Across the roof of a generator canopy, 1,440 mm wide, this part catches the rain between two roof sections, sheds it over both side walls, and strengthens the lifting beam below. Heights are from the ground: it rests at 1,885 mm on 200 mm wide posts at both walls and on a box beam 80 mm wide; the roofs' skin lies at 1,968 mm underneath, their end flanges hang down to 1,913 mm with outer faces 186 mm apart, and their shoulders fall at 45° from 669 mm off the middle. A well 400 mm wide round the lifting eye drains into it from behind at 1,890 mm, the hook pulls 38.2 kN at the middle of a 1,260 mm span, and 200 are needed a year.

Water and lifting load share one piece, so it is a channel folded from a single 5 mm S235 sheet, with no seam along its length to leak.

It is 200 mm wide outside, as the posts are, and 190 mm inside, so its sides stand 2 mm behind the roofs' flanges. They rise 72 mm above the floor and overlap the flanges by 49 mm: rain drips off inside the channel and is kept from splashing over. The ends are open, and their upper corners are cut at 45° to pass under the roof's shoulders. At the well, 400 mm of the rear side is cut away together with its bend, which lets the two floors meet level.

Lifting bends the beam with 38.2 x 1.26 / 4 = 12 kN m and stretches its top. The floor, welded along the beam, adds at least 190 x 5 mm of steel just there.

The model, in CadQuery:

```python
"""Gutter. The top chord of the lifting beam. Its sides rise behind the roofs' flanges, and it sheds the rain over both posts.

z = 0 is the top of its floor, 1,890 mm above the ground; x and y start from its middle, and y runs to the rear, toward the well.
"""

import cadquery as cq

BOTH = (-1, 1)
HALF_W = 720
HEIGHT = 1970
ROOF_KNEE = 1917
POST_Y = 85
POST_W = 200
POST_Y1 = POST_Y + POST_W / 2
ROOF_DROP = HEIGHT - ROOF_KNEE
COLUMN_T = 5
GUTTER_H = 72
WELL_HALF_W, WELL_Y = 200, POST_Y1 - 2 * COLUMN_T  # wide enough for the pin of the lifting eye's shackle, 114 long, to go in from either side

half = POST_W / 2

channel = (
    cq.Workplane("XY")
    .box(2 * HALF_W, POST_W - 2 * COLUMN_T, GUTTER_H, centered=(True, True, False))
    .edges("|X and <Z")
    .fillet(COLUMN_T)
)
part = (
    cq.Workplane("XY", origin=(0, 0, -COLUMN_T))
    .box(2 * HALF_W, POST_W, GUTTER_H + COLUMN_T, centered=(True, True, False))
    .edges("|X and <Z")
    .fillet(2 * COLUMN_T)
    .cut(channel)
)

for s in BOTH:
    corner = (
        cq.Workplane("XZ")
        .polyline([(s * HALF_W, GUTTER_H - ROOF_DROP), (s * HALF_W, GUTTER_H), (s * (HALF_W - ROOF_DROP), GUTTER_H)])
        .close()
        .extrude(half, both=True)
    )
    part = part.cut(corner)

# opens into the eye's well
well = cq.Workplane("XY", origin=(0, WELL_Y - POST_Y, -COLUMN_T)).box(
    2 * WELL_HALF_W, half - (WELL_Y - POST_Y), GUTTER_H + COLUMN_T, centered=(True, False, False)
)
part = part.cut(well)

result = part
```
